Datum: the wheel's mid-plane, z along the axle.

- Job: the fixed axle of an electric unicycle's hub motor. The wheel turns round it, and a suspension foot holds each end.
- Stator: bore 85 mm, 40 mm wide, centred on z = 0, driven by a 10 × 8 × 32 mm key sunk 5 mm into the axle.
- Two ball bearings, 80 × 100 × 10 mm, at z = ±33 to ±43. The one at −z locates; the one at +z must be free to float.
- Feet: flat against the ends at z = ±48. Four M8 screws each, at ±26 and ±18 mm from the axis, reach 18 mm in.
- Motor cable, 13 mm: from the windings on the +z side of the stator out through the +z end.
- Loads: 120 N·m from the stator; 2 kN downward from each leg, 81 mm from the mid-plane.
- Outdoor use; 1,500 a year.

The loads are small for this diameter. At a bearing the moment is 2,000 × (81 − 38) = 86 N·m, about 2 MPa. Steel would therefore only add weight: about 2.9 kg against 1 kg in 7075-T6 aluminium.

I turn it from thick-walled tube. A 44 mm bore takes the cable and leaves an 18 mm wall for the M8 threads, which are 21 mm deep. The cable's cores enter through a 20 × 11 mm slot between the stator and the floating bearing. The slot is potted with silicone round them, to keep water from the bore out of the motor.

The stator is shrunk on against a 90 mm collar. The key takes 120 / 0.0425 = 2.8 kN, about 26 MPa on its flank in the axle.

The bearing seats are ground. The locating one is 0.02 mm over size; the other is 0.08 mm under, with its shoulder set back 0.4 mm so that the ring can float. It has to float when hot, too: on 80 mm, aluminium outgrows the steel ring by 0.00092 mm per kelvin, so a play of 0.03 mm would be gone after a rise of 33 K, and a hub motor under load gets hotter than that. The 0.08 mm lasts for a rise of about 87 K. The outside is anodised.

The part in CadQuery (millimetres):

```python
"""Axle."""

import cadquery as cq

BEARING_ID = 80
BEARING_Z = 33
JOURNAL_GRIP = 0.02
STATOR_GRIP = 0.05
JOURNAL_PLAY, END_FLOAT = 0.08, 0.4  # the bearing at +z floats on the axle, hot or cold
AXLE_L, AXLE_BORE, STATOR_SEAT, STATOR_W, COLLAR_D = 96, 44, 85, 40, 90
AXLE_SCREWS = [(x, y) for x in (-26, 26) for y in (-18, 18)]
KEY_L, KEY_W, KEY_H, KEY_SUNK, KEY_Z = 32, 10, 8, 5, -1  # DIN 6885 A
LEAD_SLOT = (20, 11)
LEAD_Z = 26
PITCH = {8: 1.25}


def tapped(part, face, d, depth):
    """Blind threads for the axle screws, drilled three pitches deeper."""
    return (
        part.faces(face)
        .workplane(origin=(0, 0, 0))
        .pushPoints(AXLE_SCREWS)
        .hole(d, depth)
        .pushPoints(AXLE_SCREWS)
        .hole(round(d - PITCH[d], 1), depth + 3 * PITCH[d])
    )


def axle_profile():
    end, seat = AXLE_L / 2, (STATOR_SEAT + STATOR_GRIP) / 2
    loose, tight = (BEARING_ID - JOURNAL_PLAY) / 2, (BEARING_ID + JOURNAL_GRIP) / 2
    return [
        (loose - 1, end),
        (loose, end - 1),
        (loose, BEARING_Z - END_FLOAT),
        (seat, BEARING_Z - END_FLOAT),
        (seat, -STATOR_W / 2),
        (COLLAR_D / 2, -STATOR_W / 2),
        (COLLAR_D / 2, -LEAD_Z),
        (seat, -LEAD_Z),
        (seat, -BEARING_Z),
        (tight, -BEARING_Z),
        (tight, 1 - end),
        (tight - 1, -end),
    ]


axle = (
    cq.Workplane("XZ")
    .polyline([(AXLE_BORE / 2, AXLE_L / 2), *axle_profile(), (AXLE_BORE / 2, -AXLE_L / 2)])
    .close()
    .revolve(360, (0, 0, 0), (0, 1, 0))
)
for face in (">Z", "<Z"):
    axle = tapped(axle, face, 8, 21)

keyway = (
    cq.Workplane("ZX")
    .workplane(offset=STATOR_SEAT / 2 - KEY_SUNK)
    .center(KEY_Z, 0)
    .slot2D(KEY_L, KEY_W)
    .extrude(KEY_H)
)
lead_slot = (
    cq.Workplane("ZX")
    .center(LEAD_Z, 0)
    .slot2D(*LEAD_SLOT, angle=90)
    .extrude(COLLAR_D / 2)
)

result = axle.cut(keyway).cut(lead_slot)
```
